A gripper's piston pushes the jaw above it through this upright pin, with up to 563 N in either direction. Heights count from the piston's axis: the piston offers a 6 mm H7 seat from 14.8 mm down to 0.5 mm, a shoulder at 0 and an M4 thread to 9.5 mm below; the jaw has a 6.02 mm hole from 22 to 34.8 mm, in which the pin must slide freely, and a cover passes over it at 35 mm. The pin goes in from above through the jaw, has to come out again with a hand key when a customer changes the jaw, and is needed 900 times a year.

Bending settles the material. The load acts at the middle of the jaw's hole, about 13.5 mm above the piston's seat, so 563 × 13.5 / 21.1 gives 360 MPa in a 5.99 mm shank. 42CrMo4, hardened and tempered like a 12.9 screw, carries that with a wide margin. It is turned, threaded and broached from bright bar, then hardened and ground centreless, since the shank must fit both the seat and the sliding hole.

The shank is 34.5 mm long and ends 0.3 mm below the top of the jaw's tail, clear of the cover. At its foot, a 15° lead finds the reamed seat, and a shoulder is screwed down at the piston's axis. The M4 end is 8 mm long and starts with a relief 3 mm across, so the shoulder seats fully. It goes in with removable thread locker: the load reverses with every stroke, and a pin that worked loose would rise 0.5 mm and rub on the cover. A hand key still turns it out. The top has a 3 mm hex socket, because only the top can be reached.

The model, in build123d:

```python
"""Drive pin. Along z from the shoulder that it is screwed down on."""

import math
from build123d import *

DRILL_POINT = 140
HEIGHT = 60
LEAD_IN, EDGE = 0.5, 0.3  # chamfers
BORE_Z = 22
COVER_T = 3
COVER_Z = HEIGHT - COVER_T
TAIL_TOP = COVER_Z - 0.2
DRIVE_PIN_D = 5.99
DRIVE_PIN_L = TAIL_TOP - 0.3 - BORE_Z
DRIVE_PIN_LEAD, DRIVE_PIN_LEAD_ANGLE = 1, 15
PIN_THREAD = 4
PIN_THREAD_L = 8
PIN_RELIEF_D, PIN_RELIEF_W = 3, 1.5
SOCKET_AF, SOCKET_DEPTH, SOCKET_SINK = 3, 3, 3.6  # for an ISO 2936 key
SOCKET_PILOT_D, SOCKET_PILOT_DEPTH = 3.05, 4


def hole(plane, steps, sink=0, point=DRILL_POINT):
    """A stepped hole down from the plane: (diameter, depth) of each step, a 90 degree sink and the drill's point."""
    first, last = steps[0], steps[-1]
    outline = [(0, 0), (sink / 2, 0), (first[0] / 2, (first[0] - sink) / 2)] if sink else [(0, 0), (first[0] / 2, 0)]
    for (d, depth), (next_d, _) in zip(steps, steps[1:]):
        outline += [(d / 2, -depth), (next_d / 2, -depth)]
    outline += [(last[0] / 2, -last[1]), (0, -last[1] - last[0] / 2 / math.tan(math.radians(point / 2)))]
    with BuildSketch(plane * Plane.XZ.location) as section:
        Polygon(*outline, align=None)
    return Solid.revolve(section.sketch.face(), 360, Axis(plane.origin, plane.z_dir))


r, thread_r = DRIVE_PIN_D / 2, PIN_THREAD / 2
with BuildPart() as pin:
    with BuildSketch(Plane.XZ):
        Polygon(
            (0, -PIN_THREAD_L), (thread_r - LEAD_IN, -PIN_THREAD_L), (thread_r, LEAD_IN - PIN_THREAD_L),
            (thread_r, -PIN_RELIEF_W), (PIN_RELIEF_D / 2, -PIN_RELIEF_W), (PIN_RELIEF_D / 2, 0),
            (r - DRIVE_PIN_LEAD * math.tan(math.radians(DRIVE_PIN_LEAD_ANGLE)), 0), (r, DRIVE_PIN_LEAD),
            (r, DRIVE_PIN_L - EDGE), (r - EDGE, DRIVE_PIN_L), (0, DRIVE_PIN_L),
            align=None,
        )
    revolve(axis=Axis.Z)
    add(hole(Plane.XY.offset(DRIVE_PIN_L), [(SOCKET_PILOT_D, SOCKET_PILOT_DEPTH)], SOCKET_SINK), mode=Mode.SUBTRACT)
    with BuildSketch(Plane.XY.offset(DRIVE_PIN_L)):
        RegularPolygon(SOCKET_AF / 2, 6, major_radius=False)
    extrude(amount=-SOCKET_DEPTH, mode=Mode.SUBTRACT)

result = pin.part
```
